- Rear cover of a robot's lower forearm, down to the wrist. Datum: middle of the wrist's pitch axis; y rearward, z up the arm.
- Above: the upper forearm's cover ends at z 178.5, nearly round, 69 mm across and 71 mm over the diagonals; this part turns ±160 degrees against it.
- Inside: side plates at x ±30 to ±35, with M3 threads at (35, 22, 119) and (−35, 18, 39), and a 55 mm motor lying across at z 96.
- Outside the +x plate, cranks and rods move out to x 46.4, within y ±22.
- The hand's wrist swings ±70 degrees between the plates and rises up to 51 mm above the axis. With the wrist straight, the hand also yaws ±45 degrees; its two cheeks then pass the prongs in front and behind, at y ±29.2. Yawed far and pitched at once, they would meet the prongs; the controller refuses such poses.
- The front cover meets this one at y = 0.
- Visible; knocks against shelves. 100 a year.

The outline follows what moves inside. At the top it is nearly round, 69 mm across and 71 mm over the diagonals like its neighbour, to turn against it with a 1 mm gap; turned 45 degrees, their edges stand about 1 mm out of line. Lower down it swells to x ±51; with a 2.5 mm wall that leaves 1 to 2 mm beside the moving rods and their screws.

At the wrist it splits into two prongs. The throat between them is 60 mm wide and its roof lies 62 mm above the axis, 11 mm over the swinging wrist. Toward the rear the roof rises another 10 mm. Behind the prongs the cover needs no inner wall, because the side plates close them, but for a slit of 5 to 6 mm along each plate's rear edge.

Two bosses, one on each plate, take M3 screws in sunk wells, so the cover comes off alone. It is printed in PA12 and painted; a shallow flute runs along each edge.

The part in FreeCAD (millimetres):

```python
"""Wrist fork rear. The origin lies on the elbow's axis, z up the arm; the wrist's pitch axis is at z = -293."""

import FreeCAD as App
import Part
from FreeCAD import Vector
import math

FOREARM = 293
WALL = 2.5
SEAM = 0.3
FOREARM_LOWER = [(-115.5, 34.5, 34.5, 2.2), (-140, 41.5, 35.5, 2.8), (-170, 49, 37, 4), (-200, 51, 37, 5), (-235, 51, 34, 5.5), (-270, 51, 30.5, 6)]
FLUTE, FLUTE_W, FLUTE_DEPTH = [(31, -54), (19, -92, 60), (18, -122, 80), (33, -190, 120), (35, -222)], 7, 0.6  # along each edge of the forearm: x, z, radius
FORK_TIP, THROAT, THROAT_BEVEL = (29, 51), -231, 27  # the bevel begins at this y
CLEAR = {2: 2.4, 2.5: 2.9, 3: 3.4, 4: 4.5, 5: 5.5, 6: 6.6, 8: 9, 10: 11}
SINK = {2: 4.4, 2.5: 5, 3: 6.5, 4: 8, 5: 10, 6: 11, 8: 15}
WRIST_CHEEK_X = (30, 35)
FORK_SCREWS = [(22, -174), (18, -254)]  # y, z on the +x plate and on the -x plate; the front cover has the same at -y
X = Vector(1, 0, 0)
FAR = 700


def polar(radius, angle):
    return radius * math.cos(math.radians(angle)), radius * math.sin(math.radians(angle))


def rounded_wire(points, y):
    """Closed outline at this y through (x, z) or (x, z, corner radius)."""
    ends = []
    for before, here, after in zip([points[-1], *points], points, [*points[1:], points[0]]):
        p = Vector(here[0], y, here[1])
        u = (Vector(before[0], y, before[1]) - p).normalize()
        v = (Vector(after[0], y, after[1]) - p).normalize()
        radius, half = here[2] if len(here) > 2 else 0, math.acos(max(-1, min(1, u.dot(v)))) / 2
        run = radius / math.tan(half)
        middle = p + (u + v).normalize() * (radius / math.sin(half) - radius) if radius else None
        ends.append((p + u * run, middle, p + v * run))
    edges = []
    for (start, middle, end), following in zip(ends, [*ends[1:], ends[0]]):
        if middle is not None:
            edges.append(Part.Arc(start, middle, end).toShape())
        if (following[0] - end).Length > 1e-5:
            edges.append(Part.LineSegment(end, following[0]).toShape())
    return Part.Wire(edges)


def spline(points, first, last):
    """Smooth cubic through points at unit steps of its parameter, with these end derivatives."""
    n = len(points) - 1
    slopes = [first, *(Vector() for _ in range(n - 1)), last]
    for _ in range(40):
        for i in range(1, n):
            slopes[i] = ((points[i + 1] - points[i - 1]) * 3 - slopes[i - 1] - slopes[i + 1]) * 0.25
    poles = [points[0]]
    for i in range(n):
        poles += [points[i] + slopes[i] * (1 / 3), points[i + 1] - slopes[i + 1] * (1 / 3)]
    poles.append(points[-1])
    curve = Part.BSplineCurve()
    curve.buildFromPolesMultsKnots(poles, [4] + [2] * (n - 1) + [4], [float(i) for i in range(n + 1)], False, 3)
    for knot in range(2, n + 1):
        curve.removeKnot(knot, 1, 1e-6)
    return curve.toShape()


def oval(z, a, b, fullness):
    """A section between an ellipse and a rectangle, in two halves."""
    def point(step):
        t = (step + 1.5) * math.pi / 14
        r = (abs(math.cos(t)) ** fullness + abs(math.sin(t)) ** fullness) ** (-1 / fullness)
        return Vector(a * r * math.cos(t), b * r * math.sin(t), z)

    return Part.Wire([spline([point(k) for k in range(first, first + 15)],
                             *(point(k + 0.5) - point(k - 0.5) for k in (first, first + 14))) for first in (0, 14)])


def evened(rows, step=9):
    """Rows at even steps, on curves that pass through the given ones and never overshoot them."""
    steps = [math.hypot(b[0] - a[0], max(abs(b[1] - a[1]), abs(b[2] - a[2]))) for a, b in zip(rows, rows[1:])]
    rates = [[(v - u) / h for u, v in zip(a, b)] for a, b, h in zip(rows, rows[1:], steps)]
    slopes = [rates[0], *([2 * p * q / (p + q) if p * q > 0 else 0 for p, q in zip(a, b)] for a, b in zip(rates, rates[1:])), rates[-1]]
    out, count = [], max(round(sum(steps) / step), 8)
    for i in range(count + 1):
        s, k = i * sum(steps) / count, 0
        while k < len(steps) - 1 and s > steps[k]:
            s, k = s - steps[k], k + 1
        t, h = s / steps[k], steps[k]
        out.append([(1 + 2 * t) * (1 - t) ** 2 * a + t * (1 - t) ** 2 * h * p + t * t * (3 - 2 * t) * b + t * t * (t - 1) * h * q
                    for a, b, p, q in zip(rows[k], rows[k + 1], slopes[k], slopes[k + 1])])
    return out


def barrel(cap, wall=0, z=0, way=1):
    """Rows that close a limb round a joint's axis, from the tip to the axis; cap is (radius, half length)."""
    radius, half = cap[0] - wall, cap[1] - wall
    rows = []
    for angle, fullness in ((80, 3), (68, 3.3), (54, 4), (38, 5), (20, 5.7), (0, 6)):
        across, high = polar(radius, angle)
        along = half * (1 - (high / radius) ** 6) ** (1 / 6)
        rows.append((z + way * high, along, across, fullness))
    return rows


def thinned(rows, wall, past=(1, 1)):
    """The rows of the room inside a wall; it runs past the first and the last row."""
    out = []
    for k, row in enumerate(rows):
        a, b = rows[max(k - 1, 0)], rows[min(k + 1, len(rows) - 1)]
        shift = past[0] * (k == 0) * math.copysign(1, a[0] - b[0]) + past[1] * (k == len(rows) - 1) * math.copysign(1, b[0] - a[0])
        out.append((row[0] + shift * bool(wall), *(row[i] - wall * math.hypot(1, (b[i] - a[i]) / (b[0] - a[0])) for i in (1, 2)), *row[3:]))
    return out


def limb(rows, step=9):
    return Part.makeLoft([oval(*row) for row in evened(rows, step)], True, False, False, 8)


def screw_well(p, way, floor=3, size=3, reach=200):
    """Clearance hole through the floor of a boss, with a well for the head."""
    hole = Part.makeCylinder(CLEAR[size] / 2, floor + 1, p - way * 0.5, way)
    well = Part.makeCylinder(SINK[size] / 2, reach - floor, p + way * floor, way)
    return hole.fuse(well)


def lower_forearm_skin(wall=0):
    return limb(thinned(FOREARM_LOWER, wall, (1, 0)) + barrel(FORK_TIP, wall, -FOREARM, -1)[::-1], 8)


def flutes():
    out = []
    for way in (-1, 1):
        stripe = [*((way * (x - FLUTE_W / 2), *rest) for x, *rest in FLUTE), *((way * (x + FLUTE_W / 2), *rest) for x, *rest in FLUTE[::-1])]
        out.append(Part.Face(rounded_wire(stripe, -60)).extrude(Vector(0, 120, 0)))
    return out


inner, outer = WRIST_CHEEK_X


def section(by, y, rise):
    x, top, radius = inner + by, THROAT + by + rise, 8 + by
    return rounded_wire([(-x, -FAR, radius), (x, -FAR, radius), (x, top, radius), (-x, top, radius)], y)


def slot(by):
    return Part.makeLoft([section(by, y, rise) for y, rise in ((-45, 0), (THROAT_BEVEL - by / 2, 0), (THROAT_BEVEL + 14 - by / 2, 16))], True, True)


cover = lower_forearm_skin().cut(slot(0))

flute_floor = lower_forearm_skin(FLUTE_DEPTH)
for flute in flutes():
    cover = cover.cut(flute.cut(flute_floor))

between = Part.makeBox(2 * (inner - SEAM), 2 * FAR, 2 * FAR, Vector(SEAM - inner, -FAR, -FAR))
cover = cover.cut(lower_forearm_skin(WALL).cut(slot(WALL).common(between)))
cover = cover.common(Part.makeBox(2 * FAR, FAR, 2 * FAR, Vector(-FAR, 0, -FAR)))

# Posts out into the cover's wall
boss_limit = lower_forearm_skin(1)
for way, (y, z) in zip((1, -1), FORK_SCREWS):
    spot = Vector(way * outer, y, z)
    boss = Part.makeCylinder(8.4 / 2, 200, spot, X * way).common(boss_limit)
    cover = cover.fuse(boss).removeSplitter()
    cover = cover.cut(screw_well(spot, X * way))

result = cover.removeSplitter()
Part.show(result)
```
